This board closes the top of a tall, painted display cabinet and ties its two sides together. Measured from the middle of the front frame's rear face, to which it is glued, the sides' inner faces stand 332 mm to left and right, each with a housing 6 mm deep and 18.2 mm high, and the 9 mm back panel begins 401 mm behind. A 3 × 25 mm screw comes through the back on the centre line, 9 mm above the housings' floor. An anti-tip bracket with a 2 mm leaf hangs below from a 3.5 × 16 mm screw, 84 mm to the right and 376 mm back; it pulls toward the wall only if the cabinet starts to tip. The room's humidity runs from 35 to 65 %, and 400 boards are needed a year.

The board is glued along both ends and its front edge, so it must not swell. Solid wood 401 mm deep would grow about 4 mm for 1 % of swelling and strain those joints; plywood hardly moves, and paint covers it.

It is 676 × 401 × 18 mm: 664 mm between the sides plus 6 mm in each housing. The full thickness enters the housings, with 0.2 mm left for glue, so the ends need no tongue and the board is simply sawn to size.

Two pilot holes are drilled in a jig. The one in the rear edge is 2 mm wide and 17 mm deep, 1 mm more than the screw's reach past the back panel. The one for the bracket is 2.5 mm wide and 15 mm deep, which leaves 3 mm of wood above it, so the top face stays whole.

CAD program (CadQuery, mm):

```python
"""Top; y counts from the front frame's front face, 40 mm ahead of the board, z from the board's underside."""

import cadquery as cq

WIDTH = 700
DEPTH = 450
BOARD, BACK_T = 18, 9
HOUSING = 6
FRAME_T = 40
INSIDE = WIDTH - 2 * BOARD
BACK_Y = DEPTH - BACK_T
LEAF_T = 2  # of the bracket
BRACKET_X = 84
BRACKET_HOLE = 25
BACK_SCREW = (3, 25)
SHORT_SCREW = (3.5, 16)
PILOT = {3: 2, 3.5: 2.5}


def deck(front):
    """A board that is housed in both sides."""
    return (
        cq.Workplane("XY", origin=(0, front, 0))
        .box(INSIDE + 2 * HOUSING, BACK_Y - front, BOARD, centered=(True, False, False))
        .faces(">Y")
        .workplane(origin=(0, BACK_Y, BOARD / 2))
        .hole(PILOT[BACK_SCREW[0]], BACK_SCREW[1] - BACK_T + 1)
    )


result = (
    deck(FRAME_T)
    .faces("<Z")
    .workplane(origin=(BRACKET_X, BACK_Y - BRACKET_HOLE, 0))
    .hole(PILOT[SHORT_SCREW[0]], SHORT_SCREW[1] - LEAF_T + 1)
)
```
